Right cabinet shell of an indoor pallet stacker: front, bay side and rear. Datum (mm): x outward from the bay face, y rearward from the front, z from the floor. Cabinet 303×760×955; the truck entry slants from (162,0) to (0,136).

- Lift ribs, 6 thick, tenons 30 high: y 252/668, z 82/800; 0.5 kN at each height.
- Fingers 36×15, catch 6 proud: y 344/576, tops z 60–360.
- Light beams at (y,z): (703,55), (200,46).
- Scanner view: 48 wide, z 20–350, centred 50 from the entry's front edge; the safety beam across the entrance, at y 25, z 130, shares it.
- Rear (x,z): M10 at x 45/140, z 160/480/800; 30 duct (110,905); isolator (240,690), M4 on 48 square; M20 gland (240,790).
- Hinge: M6, z 366/396, 120 from that edge.
- Side cover: M6, y 22/738, z 144/730.
- Base top z 6; foot bar 100 wide at x 235, top z 12.
- Roof (x,z): (0,898), (40,955), (206,955), (303,858).

150 a year.

One sheet can wrap the front, the slanted entry, the bay side and the rear, so none of these corners needs a weld. I use 3 mm S235, laser cut with every opening and bent five times. It is powder coated after the cabinet is welded.

The first and last bends turn 40 mm lips inward along the open side. They stiffen its edges and carry pressed M6 nuts for the cover.

The finger slots are 46 mm wide, 5 mm clear on each side. They run from z 34 to 378: 11 mm below the lowest finger and 12 mm over the highest catch. The ribs' tenons get slots of 6.4 x 30.4 mm, which place the ribs for welding and help to carry the 0.5 kN. The light beams get 16 mm holes.

The lower edge is notched for the base and the foot bar. The front and rear faces are cut to the roof's outer slope, so they close its ends.

CAD program (FreeCAD, mm):

```python
"""Right wall."""

import math
import FreeCAD as App
import Part
from FreeCAD import Vector


def cos(angle):
    return math.cos(math.radians(angle))


def tan(angle):
    return math.tan(math.radians(angle))


WIDTH = 1450
OVERALL_HEIGHT = 2350
BAY = 840
PALLET_L = 600
CLEAR = {3: 3.4, 4: 4.5, 5: 5.5, 6: 6.6, 8: 9, 10: 11}  # clearance holes
CLINCH = {5: (6.4, 8.7, 2), 6: (8.7, 11, 4)}  # self-clinching nuts: hole, body, height
WALL, WALL_R = 3, 3
COVER_T = 2
DEPTH = (WIDTH - BAY) / 2 - COVER_T
LENGTH, HEIGHT = 760, 955
FLARE = 40  # entry face and guide flare, from the front face
ENTRY_X = 162
ENTRY_Y = ENTRY_X * tan(FLARE)
SHOULDER, SLOPE = 858, 45
CREST_X = DEPTH - (HEIGHT - SHOULDER) / tan(SLOPE)
INNER_SHOULDER, GUIDE_X = 898, 40
LIP = 40  # the frame that the cover lies on
TOE = 18
BASE_T = 6
FOOT_W = 100
FOOT_T = 6
FOOT_TOP = BASE_T + FOOT_T
FOOT_X = DEPTH - TOE - FOOT_W / 2
BEAM_Z = (55, 130)
SCANNER_WINDOW, SCANNER_WINDOW_AT, SCANNER_WINDOW_Z = (48, 6), 50, (20, 350)  # in the right entry face, for the fan and the beam; wide, corner
HOME_BEAM_Y, BEAM_HOLE = 703, 16  # a pallet's rear blocks cover this beam from the rear wall to 46 forward, as far as the gate allows
BAY_BEAM_Y, BAY_BEAM_Z, BAY_BEAM_SLOPE = 200, 135, 12  # it slants through the deck of a pallet that lies short or is held up on a truck
BAY_BEAM_ENDS = [BAY_BEAM_Z + k * BAY / 2 * tan(BAY_BEAM_SLOPE) for k in (-1, 1)]  # at the right and the left inner wall, under the raised stack
ISOLATOR, ISOLATOR_PITCH, GLAND = (240, 690), 48, (240, 790)  # on the rear face
DUCT_HOLE, DUCT_D = (110, 905), 30  # cable way into the upper cross member
COVER_SCREWS = [(y, z) for y in (22, LENGTH - 22) for z in (144, 730)] + [(y, 840) for y in (172, LENGTH - 172)]
TIER = (OVERALL_HEIGHT - HEIGHT) / 2
REAR_BOLTS = [(x, z) for x in (45, 140) for z in (160, 480, 800)]
HINGE_HOLES = (28, 30)
HINGE_AT = 11
HINGE_Z = (381, 1061, HEIGHT + 1.5 * TIER)
MID_Y = LENGTH - PALLET_L / 2
STROKE = 300
POST_T = 6
POST_Y = 211
TENON, TENON_PLAY = (30, 2.5), 0.4  # long and deep; they place the posts in the inner wall, and are welded over flush
SLEEVE_D = 20
OVERTRAVEL = 4
ROLLER_D = 40
ROLLER_Z = (116, 466)
STOP_GAP = ROLLER_D / 2 + OVERTRAVEL + SLEEVE_D / 2
RAIL_BOLT_Z = (ROLLER_Z[0] - STOP_GAP, ROLLER_Z[1] + STROKE + STOP_GAP)
FINGER_W = 36
FINGER_Y = 116
FINGER_SLOT = (FINGER_W + 10, 34, 378)  # wide, from, to
FRONT = App.Rotation(Vector(1, 0, 0), 90)  # profiles in x and z, normal -y
SIDE = App.Rotation(Vector(1, 1, 1), 120)  # profiles in y and z, normal +x
ENTRY_FACE = App.Placement(Vector(ENTRY_X, 0, 0), App.Rotation(Vector(0, 0, 1), -FLARE) * FRONT)


def outline(points, radii=None):
    """Face within the closed line through points, with its corners rounded to radii."""
    line = [Vector(*p) for p in points]
    radii = radii or [0] * len(line)
    ends, arcs = [], []
    for k, (p, r) in enumerate(zip(line, radii)):
        if r == 0:
            ends.append((p, p))
            arcs.append(None)
            continue
        a = (line[k - 1] - p).normalize()
        b = (line[(k + 1) % len(line)] - p).normalize()
        half = a.getAngle(b) / 2
        start, end = p + a * (r / math.tan(half)), p + b * (r / math.tan(half))
        middle = p + (a + b).normalize() * (r / math.sin(half) - r)
        ends.append((start, end))
        arcs.append(Part.Arc(start, middle, end).toShape())
    edges = []
    for k in range(len(line)):
        edges.append(Part.LineSegment(ends[k - 1][1], ends[k][0]).toShape())
        if arcs[k]:
            edges.append(arcs[k])
    return Part.Face(Part.Wire(edges))


def rectangle(x, y, width, height, r=0):
    """Rectangle centred on x, y."""
    w, h = width / 2, height / 2
    return outline([(x - w, y - h), (x + w, y - h), (x + w, y + h), (x - w, y + h)], [r] * 4)


def disc(x, y, r):
    return Part.Face(Part.Wire(Part.makeCircle(r, Vector(x, y, 0))))


def folded(points, t, r):
    """Section of a sheet, t thick and bent to the right with r inside, that lies to the right of the line through points."""
    line = [Vector(*p) for p in points]
    ways = [(b - a).normalize() for a, b in zip(line, line[1:])]
    right = [Vector(w.y, -w.x, 0) for w in ways]
    back = [p + (a + b) * (t / (1 + a.dot(b))) for p, a, b in zip(line, right[:1] + right, right + right[-1:])]
    bends = len(line) - 2
    return outline(back + line[::-1], [0] + [r] * bends + [0, 0] + [r + t] * bends + [0])


def prisms(placement, faces, amount):
    """Faces drawn in x and y, extruded along their normal and placed."""
    return [f.extrude(Vector(0, 0, amount)).transformed(placement.toMatrix()) for f in faces]


bend = WALL + WALL_R
wall_top, lip_top = INNER_SHOULDER - 2, SHOULDER - 0.5  # the gaps take the top's welds
outer_corner = [(CREST_X, HEIGHT), (DEPTH - bend, SHOULDER + bend), (DEPTH - bend, lip_top), (DEPTH + 1, lip_top), (DEPTH + 1, HEIGHT)]
entry_l = ENTRY_X / cos(FLARE)
wall = folded([(DEPTH, LIP), (DEPTH, 0), (ENTRY_X, 0), (0, ENTRY_Y), (0, LENGTH), (DEPTH, LENGTH), (DEPTH, LENGTH - LIP)], WALL, WALL_R).extrude(Vector(0, 0, HEIGHT))

base_w = DEPTH - TOE + 0.5
wall = wall.cut(prisms(App.Placement(Vector(0, 0, 0), FRONT), [
    outline(outer_corner),
    rectangle(base_w / 2, BASE_T / 2, base_w, BASE_T),  # it stands on the base plate, but for its toes
    rectangle(FOOT_X, FOOT_TOP / 2, FOOT_W + 1, FOOT_TOP),
], -LENGTH))

wall = wall.cut(prisms(App.Placement(Vector(0, ENTRY_Y, 0), FRONT), [
    outline([(-1, wall_top), (bend, wall_top), (bend, INNER_SHOULDER + 8), (GUIDE_X, HEIGHT), (-1, HEIGHT)]),
], -LENGTH))

hinge_x = (GUIDE_X - ENTRY_X) / cos(FLARE) + HINGE_AT + HINGE_HOLES[0]
entry_cuts = [
    outline([(-entry_l - 5, wall_top), (4 - entry_l, wall_top), (GUIDE_X / cos(FLARE) - entry_l, HEIGHT), (-entry_l - 5, HEIGHT)]),
    rectangle(-SCANNER_WINDOW_AT, sum(SCANNER_WINDOW_Z) / 2, SCANNER_WINDOW[0], SCANNER_WINDOW_Z[1] - SCANNER_WINDOW_Z[0], SCANNER_WINDOW[1]),
]
entry_cuts += [disc(hinge_x, HINGE_Z[0] + k * HINGE_HOLES[1] / 2, CLINCH[6][0] / 2) for k in (-1, 1)]
wall = wall.cut(prisms(ENTRY_FACE, entry_cuts, -2 * WALL))

inner_cuts = [disc(HOME_BEAM_Y, BEAM_Z[0], BEAM_HOLE / 2), disc(BAY_BEAM_Y, BAY_BEAM_ENDS[0], BEAM_HOLE / 2)]
for k in (-1, 1):
    inner_cuts.append(rectangle(MID_Y + k * FINGER_Y, (FINGER_SLOT[1] + FINGER_SLOT[2]) / 2, FINGER_SLOT[0], FINGER_SLOT[2] - FINGER_SLOT[1], 4))
    for z in RAIL_BOLT_Z:
        inner_cuts.append(rectangle(MID_Y + k * (POST_Y - POST_T / 2), z, POST_T + TENON_PLAY, TENON[0] + TENON_PLAY))
wall = wall.cut(prisms(App.Placement(Vector(0, 0, 0), SIDE), inner_cuts, WALL))

cover_holes = [disc(y, z, CLINCH[6][0] / 2) for y, z in COVER_SCREWS if z < SHOULDER - LIP]
wall = wall.cut(prisms(App.Placement(Vector(DEPTH, 0, 0), SIDE), cover_holes, -WALL))

rear_holes = [disc(x, z, CLEAR[10] / 2) for x, z in REAR_BOLTS]
rear_holes.append(disc(*DUCT_HOLE, DUCT_D / 2))
rear_holes.append(disc(*GLAND, 10.25))  # for an M20 gland
rear_holes.append(disc(*ISOLATOR, 6))
for i in (-1, 1):
    for k in (-1, 1):
        rear_holes.append(disc(ISOLATOR[0] + i * ISOLATOR_PITCH / 2, ISOLATOR[1] + k * ISOLATOR_PITCH / 2, CLEAR[4] / 2))
wall = wall.cut(prisms(App.Placement(Vector(0, LENGTH, 0), FRONT), rear_holes, WALL))

result = wall.removeSplitter()
Part.show(result)
```
